Ten leads and hoses come out of a robot's hollow roll axis, which twists them by up to 200° either way. Just behind, something must hold the bundle so that the twist stays off the plugs.
- Bundle: gripped by a split rubber grommet, made for a 28 mm hole in 2 mm sheet, centred on the axis.
- Support: two M3 spacers with threaded ends, 35.5 mm either side of the axis.
- Fitting: it is mounted on the forearm first, and then passes with it through a round opening of 80 mm.
- Load: a fitter may tug at the bundle with 50 N along the axis.
- Dry and hidden; 800 a year.

The grommet asks for 2 mm sheet, so the piece is a flat laser-cut blank of S235, zinc plated, with no bends.

I make it a full disc, 79 mm across. That passes the 80 mm opening with 0.5 mm to spare all round, and it has no corners for the leads to rub on. A strip 40 mm wide would save about 30 g of the disc's 67 g, but would have corners close to the bundle.

The weakest section is across the 28 mm hole, where 79 − 28 = 51 mm of width is left. Taken as a beam between the two spacers, 50 N gives 50 × 71 / 4 = 890 N mm on 51 × 2² / 6 = 34 mm³, or 26 MPa, far below the steel's 235.

Two 3.4 mm holes take M3 screws into the spacers. They leave 2.3 mm of metal to the rim, and the button heads stay inside it.

The part in build123d (millimetres):

```python
"""Forearm anchor."""

import functools
import math
from collections import namedtuple
from build123d import *

PITCH = {3: 0.5, 4: 0.7, 5: 0.8, 6: 1, 8: 1.25, 10: 1.5, 12: 1.75, 16: 1.5}  # M16 is a fine thread
CLEAR = {3: 3.4, 4: 4.5, 5: 5.5, 6: 6.6, 8: 8.4, 10: 10.5, 12: 13.5}
SHEET = 2
GROMMETS = {"Grommet": (29, 36), "Small grommet": (22, 28)}  # bore, hole


def polar(r, angle):
    return r * math.cos(math.radians(angle)), r * math.sin(math.radians(angle))


def circle(d, count, start=0):
    return tuple(polar(d / 2, start + 360 * k / count) for k in range(count))


def turned(profile, on=Plane.XY):
    """A body of revolution about a plane's normal, through points (diameter, z)."""
    with BuildPart() as body:
        with BuildSketch(Plane.XZ):
            with BuildLine():
                Polyline([(d / 2, z) for d, z in profile], close=True)
            make_face()
        revolve(axis=Axis.Z)
    return body.part.moved(on.location)


LEAD_IN = 0.5


def tap_drill(d):
    return round(d - PITCH[d], 2)


def pilot_hole(kind, d, depth):
    """Diameter and depth of what is drilled ahead of a reamer or a tap."""
    return (round(d - 0.2, 2), depth + 1) if kind == "ream" else (tap_drill(d), depth + 2 * PITCH[d])


@functools.cache
def hole_shape(kind, d, depth):
    if kind in ("tap", "ream"):
        core, deep = pilot_hole(kind, d, depth)
        return turned([(0, 0), (d, 0), (d, -depth), (core, -depth), (core, -deep), (0, -deep - core / 2 * math.tan(math.radians(20)))])
    mouth = [(d + 2 * LEAD_IN, 0), (d, -LEAD_IN)] if kind == "seat" else [(d, 0)]
    return turned([(0, 0), *mouth, (d, -depth), (0, -depth)])


def cut(holes):
    """Takes the holes out of the piece that is being built."""
    add([hole_shape(h.kind, h.d, h.depth).moved(h.face.location * Pos(spot[0], spot[1])) for h in holes for spot in h.spots], mode=Mode.SUBTRACT)


SPIGOT_D = 80
FOREARM_ANCHOR_SPOTS = circle(SPIGOT_D - 9, 2, 90)
Flat = namedtuple("Flat", "outline thick holes", defaults=((),))


def ring_plate(bore, outside, screw, spots, thick=SHEET):
    with BuildSketch() as outline:
        Circle(outside / 2)
        Circle(bore / 2, mode=Mode.SUBTRACT)
        with Locations(*spots):
            Circle(CLEAR[screw] / 2, mode=Mode.SUBTRACT)
    return Flat(outline.sketch, thick)


def forearm_anchor():
    return ring_plate(GROMMETS["Small grommet"][1], SPIGOT_D - 1, 3, FOREARM_ANCHOR_SPOTS)


flat = forearm_anchor()

with BuildPart() as plate:
    extrude(flat.outline, flat.thick)
    if flat.holes:
        cut(flat.holes)

result = plate.part
```
